Fertiliser settles in a sprayer's tank. The pump's surplus returns through the tank's top, and this part should use it to stir the liquid near the bottom.

- It hangs from a stainless G1/2 hose tail with a 7 mm bore. The tail's lower end is 419 mm above the tank's inner floor.
- It must pass an 18 mm hole in the tank's top.
- The flow is 3.6 l/min while spraying and up to 10 l/min with the spray shut off.
- The stirring should reach all four sides, close above the floor.
- Its lower end must open for cleaning; an M10 x 1 socket plug, 8 mm long, is to hand.
- It stands in liquid fertiliser all its life.
- Need: 20 a year.

Four small jets stir better than one open end, which would only push liquid at the floor. I take stainless tube 12 x 1.5 mm, sawn to 410 mm and welded to the hose tail. It passes the 18 mm hole easily and ends 9 mm above the floor.

The 9 mm bore is also the tapping size for M10 x 1, so the foot is threaded 10 mm deep without boring and takes the plug.

Two 2 mm holes drilled right through make the four jets. One pair lies 18 mm above the foot, clear of the thread. The other is turned by 90 degrees and sits 6 mm higher, so the holes don't weaken one section. At 3.6 l/min the jets leave at 60,000 mm³/s / 12.6 mm² = 4.8 m/s. With the spray shut off this rises to about 13 m/s.

The model, in build123d:

```python
"""Dip tube."""

from build123d import *

X = Vector(1, 0, 0)
Y = Vector(0, 1, 0)
CUT = Mode.SUBTRACT
DIP_L, JET_D, JET_UP, JET_ROWS = 410, 2, 18, 6  # the bypass returns through four jets near the tank's bottom
BAR_D = 12
BAR_WALL = 1.5
NOZZLE_THREAD, NOZZLE_DEPTH = 10, 10  # M10 x 1


def disc(diameter, low, high, spots=((0, 0),), on=Plane.XY, mode=Mode.ADD):
    """Round bosses or holes square to a plane."""
    with Locations(*[on.location * Pos(x, y, (low + high) / 2) for x, y in spots]):
        Cylinder(diameter / 2, abs(high - low), mode=mode)


ALONG_X, ALONG_Y = Plane.YZ, Plane(origin=(0, 0, 0), x_dir=-X, z_dir=Y)  # y is up in both
JETS = ((JET_UP, ALONG_Y), (JET_UP + JET_ROWS, ALONG_X))

with BuildPart() as lance:  # its foot lies on z = 0
    disc(BAR_D, 0, DIP_L)
    disc(BAR_D - 2 * BAR_WALL, 0, DIP_L, mode=CUT)
    disc(NOZZLE_THREAD, 0, NOZZLE_DEPTH, mode=CUT)
    for z, way in JETS:
        disc(JET_D, -BAR_D, BAR_D, [(0, z)], way, CUT)

result = lance.part
```
